When a robot vacuum stops, or its dust bin is carried to the kitchen, dirt must not fall back out of the inlet. A one-way flap inside the bin should prevent it.

- Window: 60 wide × 11 high with 3 mm corners, in a flat polycarbonate wall. Take its centre as the origin.
- Room inside: the bin's floor is 8.8 below the centre, rounded by about 1 at the wall. The wall is flat for 25 mm above and 40 mm to both sides, and nothing stands within 40 mm behind that area.
- Air: blows into the bin through the window. The fan can pull 12,000 Pa, but the flap should take very little of that.
- It opens and shuts every time the fan starts, in fine dust, grit and some damp.

Quantity: 300,000 a year.

A plain rectangle of rubber can be flap, hinge and seal at once. Nitrile sheet stands damp and dirt, and a steel-rule die cuts it, so there is no mould to make.

It measures 64 × 16.5 with 2 mm corners. It laps the window by 2 at each side and 1.5 below, and hangs 1.8 clear of the floor. Above the window 4 mm remain. The top 3.5 is bonded to the wall, and the rubber bends just below.

Thickness decides how easily it opens. At 0.5 mm, with a modulus near 5 MPa, bending it until its lower edge stands at 75° takes about 1.1 N mm at the bond, where the air's push bends it most. On 660 mm² of window, centred 6 below the bond, that is some 290 Pa, about 2.4% of what the fan can pull. Twice the thickness would need eight times as much.

The corners are rounded so that they don't curl or catch. It closes by its own spring and weight, so hair caught across the edge can hold it slightly open.

CAD program (CadQuery, mm):

```python
"""Inlet flap, about its own middle, which lies 1.25 above the window's centre; y is up, and z runs from the wall into the bin."""

import cadquery as cq

# bonded along its top inside the bin: the air opens it, and it keeps the dirt in
result = (
    cq.Workplane("XY")
    .box(64, 16.5, 0.5, centered=(True, True, False))
    .edges("|Z")
    .fillet(2)
)
```
